- Takes the torque of a worm reducer into a gearbox and passes it on 1:1 to a parallel shaft; up to 180 N·m at 30 rpm.
- Datum: the inner face of its only bearing; lengths run toward the reducer.
- Bearing: double-row, 30 mm bore, 23.8 mm wide, inner ring 46 mm outside. It is fitted from the reducer's end and must be held both ways.
- Seal: for a 30 mm shaft, between 26 and 33 mm.
- Reducer: 25 mm hollow shaft with an 8 mm keyway, from 38.5 to about 148 mm; its spigot may reach back to 35 mm. It rides on this shaft and is held by an end screw.
- Mating gear: module 2.5, 36 teeth, 20°, at 90 mm centres, between -22 and -4 mm.
- Plate opening between gear and bearing: 55 mm.
- Oil bath inside; 150 a year.

The 1:1 ratio and 90 mm centres call for a gear like its mate: module 2.5, 36 teeth. It is cut on the shaft, which saves a joint at 180 N·m. The teeth carry 4 kN and the seal needs a hard track, so the material is 16MnCr5: turned, hobbed, case-hardened there, and ground on the seats.

The gear is 19 mm wide and overlaps its mate by 0.5 mm at each end. A 37 mm collar passes the plate's opening and stops the bearing below the top of its inner ring; a circlip holds the other side. The seal track is 29.95 mm, so the bearing slides over it without scratching it.

The 25 mm end runs to 128 mm. Its keyway is 4 mm deep, and even the 21 mm core left beneath sees only about 100 MPa in torsion. An 8 × 7 × 63 key bears with about 87 MPa. The end has an M10 thread, whose countersink also serves as the turning centre.

CAD program (build123d, mm):

```python
"""Input shaft."""

from math import acos, cos, degrees, pi, radians, sin, tan
from build123d import *

def polar(r, angle, at=(0, 0)):
    return (at[0] + r * cos(radians(angle)), at[1] + r * sin(radians(angle)))


MODULE, TEETH, BACKLASH = 2.5, 36, 0.08  # spur pair 1 : 1, both gears alike
TIGHT = 0.02
INPUT_BEARING = (30, 62, 23.8)
INPUT_SEAL = (30, 50, 7)
CIRCLIP = (28.6, 36, 1.5)
GEAR_D = MODULE * (TEETH + 2)
PINION_Z, ABUTMENT_D, INPUT_SEAT_L, INPUT_D, INPUT_L = (-22.5, -3.5), 37, 35, 25, 128
INPUT_SEAT, SEAL_TRACK = INPUT_BEARING[0] + TIGHT / 2, INPUT_SEAL[0] - 0.05  # the bearing passes over the track without touching it
INPUT_KEY_W = 8
INPUT_KEY_H = 7
INPUT_KEY_DEPTH = 4
INPUT_KEY = (75, 63)
CLIP_W, CENTRE_THREAD, CENTRE_DEPTH, CENTRE_SINK = 1.6, 10, 24, 15
INPUT_SHAFT = [(GEAR_D, PINION_Z[0]), (GEAR_D, PINION_Z[1]), (ABUTMENT_D, PINION_Z[1]), (ABUTMENT_D, 0), (INPUT_SEAT, 0), (INPUT_SEAT, INPUT_BEARING[2]),
               (SEAL_TRACK, INPUT_BEARING[2] + CLIP_W), (SEAL_TRACK, INPUT_SEAT_L - 2), (INPUT_SEAL[0] - 2, INPUT_SEAT_L), (INPUT_D, INPUT_SEAT_L),
               (INPUT_D, INPUT_L - 1), (INPUT_D - 2, INPUT_L)]


def section(outside, inside=()):
    """Half section of a turned piece from (diameter, z) points; solid if it has no inside."""
    inside = inside or [(0, outside[0][1]), (0, outside[-1][1])]
    return Face(Wire.make_polygon([(d / 2, 0, z) for d, z in [*outside, *inside[::-1]]]))


def band(inner, outer, z, width):
    return section([(outer, z), (outer, z + width)], [(inner, z), (inner, z + width)])


def tooth_gap():
    """The gap that follows the tooth on the x axis: involute flanks of 20 degrees, round roots."""
    pitch, rack = MODULE * TEETH / 2, radians(20)
    base, root, tip = pitch * cos(rack), pitch - 1.25 * MODULE, pitch + 1.25 * MODULE
    involute = lambda r: tan(acos(min(base / r, 1))) - acos(min(base / r, 1))
    half = lambda r: degrees((pi * MODULE / 2 + BACKLASH) / (2 * pitch) - involute(pitch) + involute(r))
    low = root + 0.38 * MODULE
    flank = [polar(r, half(r)) for r in (low + (tip - low) * i / 6 for i in range(7))]
    other = [(x, -y) for x, y in flank]
    edges = [Edge.make_spline(flank), Edge.make_line(flank[-1], other[-1]), Edge.make_spline(other[::-1]), Edge.make_three_point_arc(other[0], (root, 0), flank[0])]
    return Face(Wire(edges)).rotate(Axis.Z, 180 / TEETH)


def tooth_gaps(start, end):
    with BuildPart() as gaps:
        with BuildSketch(Plane.XY.offset(start)):
            with PolarLocations(0, TEETH):
                add(tooth_gap())
        extrude(amount=end - start, dir=(0, 0, 1))
    return gaps.part


def key_outline(d, depth, width, middle, length):
    """The floor of a keyseat on the +x side of a shaft."""
    with BuildSketch(Plane((d / 2 - depth, 0, middle), x_dir=(0, 0, 1), z_dir=(1, 0, 0))) as floor:
        SlotOverall(length, width)
    return floor.sketch


with BuildPart() as shaft:
    revolve(section(INPUT_SHAFT))
    revolve(band(CIRCLIP[0], ABUTMENT_D, INPUT_BEARING[2], CLIP_W), mode=Mode.SUBTRACT)
    add(tooth_gaps(*PINION_Z), mode=Mode.SUBTRACT)
    extrude(key_outline(INPUT_D, INPUT_KEY_DEPTH, INPUT_KEY_W - TIGHT, *INPUT_KEY), INPUT_KEY_H, mode=Mode.SUBTRACT)
    with Locations((0, 0, INPUT_L)):
        CounterSinkHole(CENTRE_THREAD / 2, CENTRE_SINK / 2, CENTRE_DEPTH, 60)

result = shaft.part
```
